- This link keeps the fingertip cap of a hand exoskeleton's index finger parallel to its linkage. It runs between pairs of side plates that are 6 mm apart.
- Two pivots, at (0, 0) and (1.5, 14.5) mm. Each takes a 2 mm screw in two flanged sleeves, 3.32 mm across, pressed in from opposite faces. The flanges are 0.4 mm thick for a 5 mm link and are faced to suit the sheet as measured; total side play should be 0.2 mm.
- A parallel link beside it has its foot 7 mm away and ends of 3.2 mm radius. When the fingertip is bent 59°, their centre lines close to 5.76 mm, and there the two must meet and stop the joint.
- Fingertip load: 0.16 N m.
- One per device, 20 a year, no moulds.

Side plates 6 mm apart, less two flanges and the play, leave 5 mm for the link, a stock sheet size. Such sheet can be several tenths of a millimetre off, more than the play, so it is measured and the flanges are faced to suit before the sleeves go in. At 20 a year it is laser-cut from clear acrylic, and its bores are reamed to 3.3 mm. The sleeves then press in by only 0.02 mm; a tighter fit would craze the acrylic.

The bosses have a 3.2 mm radius, which leaves 1.55 mm of wall round each sleeve. That wall and the stop settle the rest. At full bend the neighbour's boss takes 3.2 of the 5.76 mm between centre lines, so this link's flank stands 2.54 mm out and the waist is 5.1 mm. The link is then its own end stop.

Fillets of 2 mm join waist and bosses, and a lead-in on one side of each bore starts that side's sleeve straight.

The part in FreeCAD (millimetres):

```python
"""End tie."""

import math
import FreeCAD as App
import Part
from FreeCAD import Vector

INNER_T = 5
LEAD = 0.3  # lead-in chamfers
PIVOT_BORE = 3.3
INNER_BOSS = 3.2
LINK_FILLET = 2
STOP_GAP = 0.02  # stop faces touch, and are drawn this far apart


def polar(radius, angle):
    return Vector(radius * math.cos(math.radians(angle)), radius * math.sin(math.radians(angle)), 0)


def bearing_of(point):
    return math.degrees(math.atan2(point.y, point.x))


def stop_waist(parallel, angle, boss):
    """The width of two parallel links whose bosses meet each other's flanks at this angle of their parallelogram."""
    return 2 * (polar(parallel, angle).y - boss - STOP_GAP)


PINION_TEETH, WHEEL_TEETH = 8, 12
END_RATIO = PINION_TEETH / WHEEL_TEETH
MIDDLE_TRAVEL = 88
END_TRAVEL = MIDDLE_TRAVEL * END_RATIO
END_LEVER = polar(7, 150)
END_BASE = Vector(1.5, 14.5, 0)
END_INNER_WAIST = stop_waist(END_LEVER.Length, bearing_of(END_LEVER) - bearing_of(END_BASE) + END_TRAVEL, INNER_BOSS)


def link_outline(pivot, boss, waist):
    """A waisted link with a boss at each pivot; the first pivot is its origin."""
    span = pivot.Length
    half = waist / 2

    # neck fillet, tangent to the boss and to the flank
    y = half + LINK_FILLET
    x = math.sqrt((boss + LINK_FILLET) ** 2 - y ** 2)
    center = Vector(x, y, 0)
    on_boss = polar(boss, bearing_of(center))
    middle = center + polar(LINK_FILLET, (bearing_of(center) + 180 + 270) / 2)
    on_flank = Vector(x, half, 0)

    def near(p, side):
        return Vector(p.x, side * p.y, 0)

    def far(p, side):
        return Vector(span - p.x, side * p.y, 0)

    edges = [
        Part.Arc(near(on_boss, 1), Vector(-boss, 0, 0), near(on_boss, -1)),
        Part.Arc(near(on_boss, -1), near(middle, -1), near(on_flank, -1)),
        Part.LineSegment(near(on_flank, -1), far(on_flank, -1)),
        Part.Arc(far(on_flank, -1), far(middle, -1), far(on_boss, -1)),
        Part.Arc(far(on_boss, -1), Vector(span + boss, 0, 0), far(on_boss, 1)),
        Part.Arc(far(on_boss, 1), far(middle, 1), far(on_flank, 1)),
        Part.LineSegment(far(on_flank, 1), near(on_flank, 1)),
        Part.Arc(near(on_flank, 1), near(middle, 1), near(on_boss, 1)),
    ]
    outline = Part.Face(Part.Wire([e.toShape() for e in edges]))
    outline.rotate(Vector(0, 0, 0), Vector(0, 0, 1), bearing_of(pivot))
    return outline


def bore(point, diameter, depth):
    """A reamed hole with a lead-in, down to this point."""
    hole = Part.makeCylinder(diameter / 2, depth, point)
    lead_in = Part.makeCone(diameter / 2, diameter / 2 + LEAD, LEAD, point + Vector(0, 0, depth - LEAD))
    return [hole, lead_in]


def inner_link(pivot, outline):
    """A thick link, reamed for its sleeves."""
    part = outline.extrude(Vector(0, 0, INNER_T))
    for point in (Vector(0, 0, 0), pivot):
        for tool in bore(point, PIVOT_BORE, INNER_T):
            part = part.cut(tool)
    return part


result = inner_link(END_BASE, link_outline(END_BASE, INNER_BOSS, END_INNER_WAIST))
Part.show(result)
```
